- Job: the fixed jaw, guide bar and rear handle of a squeeze-to-clamp wrench for plated nuts, 17 to 65 mm across flats.
- Datum: fixed jaw face for lengths, rack edge of the bar for heights.
- Sliding jaw: 45.5 mm deep. It rides on two loops with slots 21.8 × 7.3 mm, corners R0.4, fitted over the tail. The loops start 7.5 mm behind its face and end 90.2 mm behind it.
- Pawl: 7 mm thick, tip R0.55, bearing face at 75° to the bar, pushing rearward. It needs teeth from 62 to 146 mm. The lever closes 4.3 mm, of which about 0.65 mm is lost.
- Stop: a 3 mm rivet with 5.25 mm heads, allowing at least 70 mm of opening.
- Loads: 5 kN on small nuts; 3.9 kN acting 45 mm out on a 52 mm nut.
- Damp vans, little oil.
- Length at most 300 mm.
- 10,000 a year.

The shank needs a wide jaw, a slim bar and hard teeth in one piece, so it is drop forged in 42CrMo4, milled, hardened and zinc plated. Plating can leave hydrogen in steel this hard, which may then crack at the tooth roots under load, so the shank is baked at about 200 °C within four hours of plating. The jaw face is 12.5 mm wide and ground smooth, with a 5.5 mm rib behind it.

The bar is 21.5 × 7 mm, which leaves 0.15 mm a side in the slots. Its 0.5 mm chamfers clear the slots' corner radii.

The pitch must stay under 4.3 − 0.65 mm, and 3.15 mm does. The 75° flanks face the jaw and match the pawl; the 40° flanks let it ride over. About 1 mm of flat flank across 7 mm carries 5 kN at 710 MPa or a little more. One broach cuts all 35 teeth.

The 52 mm nut bends the bar hardest: 3900 × 56.5 / 467, plus 28 MPa of tension, makes 500 MPa at the roots, before the notch effect of their 0.5 mm radius.

The stop hole, 171 mm back, allows 78 mm of opening.

The part in FreeCAD (millimetres):

```python
"""Shank."""

import FreeCAD as App
import Part
from FreeCAD import Vector
from math import radians, sin, tan

DRAFT = 5
EDGE_R, CORNER_R, STEP_R, FOOT_R = 1, 1.8, 1.2, 1.5
STOCK, SIDE_STOCK = 1.5, 1  # on milled edges, and on the sides of the bar
JAW_DEPTH, PAD_T = 45.5, 12.5
NOSE_X, TAIL_X = -19.5, 240.5
BAR_H, BAR_T, CHAMFER = 21.5, 7, 0.5
TAIL_H, TAIL_R = 19, 9.3
HEAD_TOP, HEAD_BACK = 26.2, 3.5
NOSE = ((-15, HEAD_TOP, 16), (-24.1, -17.6, 69), (-5.4, -JAW_DEPTH, CORNER_R))
PAD_FRONT, PAD_BACK = -6.5, 2
RIB_T, RIB_BACK, RIB_R = 5.5, -11.5, 12
ROOT_R, COVE_R, COVE_X = 3.5, 3, 3
PITCH, TEETH, FIRST_FLANK = 3.15, 35, 52
LAND, LONG_FLANK, STEEP_FLANK, GULLET_R = 0.4, 40, 75, 0.5
GAP_H = (PITCH - LAND) / (1 / tan(radians(LONG_FLANK)) + 1 / tan(radians(STEEP_FLANK)))  # to where the flanks would meet
RACK_END = FIRST_FLANK + (TEETH - 1) * PITCH + 1
STOP_AT = (171, 12)
STOP_HOLE = 3.1


def profile(*corners):
    """The face inside an outline."""
    points = [Vector(corner[0], corner[1], 0) for corner in corners]
    bends = []  # start, middle and end of the arc at each corner
    for i, corner in enumerate(corners):
        point = points[i]
        if len(corner) == 2:
            bends.append((point, None, point))
            continue
        radius = corner[2]
        back = (points[i - 1] - point).normalize()
        ahead = (points[(i + 1) % len(points)] - point).normalize()
        half_angle = back.getAngle(ahead) / 2
        reach = radius / tan(half_angle)
        middle = point + (back + ahead).normalize() * (radius / sin(half_angle) - radius)
        bends.append((point + back * reach, middle, point + ahead * reach))
    edges = []
    for i, (start, middle, end) in enumerate(bends):
        edges.append(Part.LineSegment(bends[i - 1][2], start).toShape())
        if middle is not None:
            edges.append(Part.Arc(start, middle, end).toShape())
    return Part.Face(Part.Wire(edges))


def rim(half):
    """The upper edges of the drafted walls of half a forging."""
    edges = []
    for face in half.Faces:
        u0, u1, v0, v1 = face.ParameterRange
        normal = face.normalAt((u0 + u1) / 2, (v0 + v1) / 2)
        if abs(normal.z - sin(radians(DRAFT))) < 0.01:
            edges += [edge for edge in face.Edges if edge.BoundBox.ZMin > 1]
    return edges


def across(face):
    """A profile in x and z, extruded over the whole height of the shank."""
    upright = face.rotated(Vector(0, 0, 0), Vector(1, 0, 0), 90)
    return upright.translated(Vector(0, JAW_DEPTH + 1, 0)).extrude(Vector(0, -2 * (JAW_DEPTH + 1), 0))


def shank_forging():
    tail_y, bar_z = BAR_H - TAIL_H, BAR_T / 2 + SIDE_STOCK
    height = PAD_T / 2 + 1
    # head, bar and tail; the stock runs out behind the guide
    outline = profile(
        *NOSE, (STOCK, -JAW_DEPTH, CORNER_R), (STOCK, -STOCK, ROOT_R), (RACK_END, -STOCK, CORNER_R), (RACK_END + 3.5, tail_y, 3),
        (TAIL_X, tail_y, TAIL_R), (TAIL_X, BAR_H - 0.2, TAIL_R), (STOP_AT[0], BAR_H + STOCK, 100),
        (HEAD_BACK, BAR_H + STOCK, EDGE_R), (HEAD_BACK, HEAD_TOP, CORNER_R))
    # the draft is a tall chamfer from the top down to the parting plane
    blank = outline.translated(Vector(0, 0, -1)).extrude(Vector(0, 0, height + 1))
    top_edges = [edge for edge in blank.Edges if edge.BoundBox.ZMin > height - 0.1]
    blank = blank.makeChamfer(height, height * tan(radians(DRAFT)), top_edges)
    # thickness of tail, bar, pad and rib
    thickness = profile(
        (NOSE_X - 1, 0), (TAIL_X + 1, 0), (TAIL_X + 1, BAR_T / 2), (RACK_END + 3, BAR_T / 2, 5), (RACK_END - 1, bar_z, 5),
        (PAD_BACK + 2, bar_z, FOOT_R), (PAD_BACK, PAD_T / 2, STEP_R), (PAD_FRONT, PAD_T / 2, STEP_R), (PAD_FRONT - 1, bar_z, FOOT_R),
        (RIB_BACK, RIB_T / 2, RIB_R), (NOSE_X - 1, RIB_T / 2))
    half = blank.common(across(thickness))
    half = half.makeFillet(EDGE_R, rim(half))
    return half.fuse(half.mirror(Vector(0, 0, 0), Vector(0, 0, 1))).removeSplitter()


def tooth_gap():
    return profile((LAND - PITCH, 0), (0, 0), (-GAP_H / tan(radians(STEEP_FLANK)), GAP_H, GULLET_R))


def cutter(face):
    """A face on XY, extruded through the whole thickness."""
    return face.translated(Vector(0, 0, -PAD_T)).extrude(Vector(0, 0, 2 * PAD_T))


# sides of the bar
side = across(profile((COVE_X, BAR_T / 2, COVE_R), (TAIL_X, BAR_T / 2), (TAIL_X, PAD_T), (COVE_X, PAD_T)))
shank = shank_forging().cut(side).cut(side.mirror(Vector(0, 0, 0), Vector(0, 0, 1))).removeSplitter()

# jaw face, guide edges, rack and stop hole
jaw = profile((0, 0, ROOT_R), (0, -JAW_DEPTH - 1), (TAIL_X, -JAW_DEPTH - 1), (TAIL_X, 0))
guide = profile((HEAD_BACK, BAR_H, ROOT_R), (TAIL_X, BAR_H), (TAIL_X, HEAD_TOP), (HEAD_BACK, HEAD_TOP))
gap = cutter(tooth_gap())
gaps = [gap.translated(Vector(FIRST_FLANK + i * PITCH, 0, 0)) for i in range(TEETH)]
stop_hole = Part.makeCylinder(STOP_HOLE / 2, 2 * PAD_T, Vector(*STOP_AT, -PAD_T))
shank = shank.cut(cutter(jaw)).cut(cutter(guide)).cut(gaps).cut(stop_hole)

# the bar's corners clear those of the guide slot
chamfers = []
for y in (0, BAR_H):
    for z in (-BAR_T / 2, BAR_T / 2):
        x = HEAD_BACK + ROOT_R
        diamond = Part.makePolygon([
            Vector(x, y + CHAMFER, z), Vector(x, y, z + CHAMFER), Vector(x, y - CHAMFER, z), Vector(x, y, z - CHAMFER),
            Vector(x, y + CHAMFER, z)])
        chamfers.append(Part.Face(diamond).extrude(Vector(TAIL_X, 0, 0)))
shank = shank.cut(chamfers)

result = shank.removeSplitter()
Part.show(result)
```
